- Needed: 12 a year, as the see-through side guard of one bay of a wet scanning machine. It stops spray and hands.
- Datum: x from the middle leg's centre, z from the floor, depth inward from the aluminium frame's inner face.
- Frame slots for M8: a level one at z 1,830, and upright ones at x 25 and x 2,350.
- In the way: an end beam from x 2,325, z 1,655 to 1,855; a bracket from x 2,325, z 1,180 to 1,330.
- Foot: a basin rim at z 254.5, with an upstand to z 293 whose inner face is 2.5 mm deep. Water must run down inside it.
- Spacers 3 mm thick go behind the guard. A tie strap 40 mm high crosses its inner side at z 510.
- The next bay's guard ends at x -2.
- Moving parts pass 65 mm deep.
- Temperature: within 15 K of that at fitting.

A guard that people look through and may knock should not shatter, so it is clear polycarbonate, 2 mm thick. It stays flat, and laser cutting makes outline, notches and holes in one go, though it browns the edges.

The sheet runs from x 2 to 2,370 and from z 262 to 1,845. Its foot hangs 31 mm below the top of the upstand and 7.5 mm above the rim, so water drips into the basin. Two notches at the end edge pass the beam and the bracket with 5 mm of play.

Four holes lie along the top and three along each leg, one of each three at the strap's height. Polycarbonate grows about 0.1 mm per kelvin more than the aluminium over the 2,325 mm between the legs' holes. The holes are 10 mm for M8 screws. The 1 mm of play at each end takes up about 19 K.

CAD program (CadQuery, mm):

```python
"""Near screen."""

import cadquery as cq

CLEAR = {3: 3.4, 4: 4.5, 5: 5.5, 6: 6.6, 8: 9, 10: 11}  # ISO 273 clearance holes
GRID = 50
BEAM_H = 200
FAR = 750
NEAR = -3900  # the end beam's inner face at the loading end
FRAME_MID = (FAR + NEAR) / 2
BEAM_Z = 1655
BEAM_TOP = BEAM_Z + BEAM_H
SCREEN_T = 2
SCREEN_Z = (262, 1845)
SCREEN_ENDS, SCREEN_SCREWS = (2, FAR + 45 - FRAME_MID), (150, 825, 1500, 2175)  # from the middle leg
SCREEN_SLOTS, SCREEN_ROWS = (GRID / 2, FAR + GRID / 2 - FRAME_MID), (950, 1450)
STRAP_Z = 510
WIRE_Z = 1255
WIRE_PLATE_H = 150


def about(half, middle=0):
    return middle - half, middle + half


SCREEN_TOP_SCREWS = [(x, BEAM_TOP - GRID / 2) for x in SCREEN_SCREWS]
SCREEN_LEG_SCREWS = [(x, z) for x in SCREEN_SLOTS for z in (STRAP_Z, *SCREEN_ROWS)]


def screen(plate_edge):
    """x counts from the middle leg and y, the brief's z, from the floor; z = 0 is the sheet's middle plane. The notches pass the end beam and the bracket."""
    (first, last), (low, high), play = SCREEN_ENDS, SCREEN_Z, 5
    beam_x, beam_y = FAR - FRAME_MID - play, BEAM_Z - play
    plate_x = abs(plate_edge - FRAME_MID) - play
    plate_low, plate_high = about(WIRE_PLATE_H / 2 + play, WIRE_Z)
    return (
        cq.Workplane("XY")
        .polyline([
            (first, low),
            (last, low),
            (last, plate_low),
            (plate_x, plate_low),
            (plate_x, plate_high),
            (last, plate_high),
            (last, beam_y),
            (beam_x, beam_y),
            (beam_x, high),
            (first, high),
        ])
        .close()
        .pushPoints(SCREEN_TOP_SCREWS + SCREEN_LEG_SCREWS)
        .circle((CLEAR[8] + 1) / 2)
        .extrude(SCREEN_T / 2, both=True)
    )


result = screen(NEAR)
```
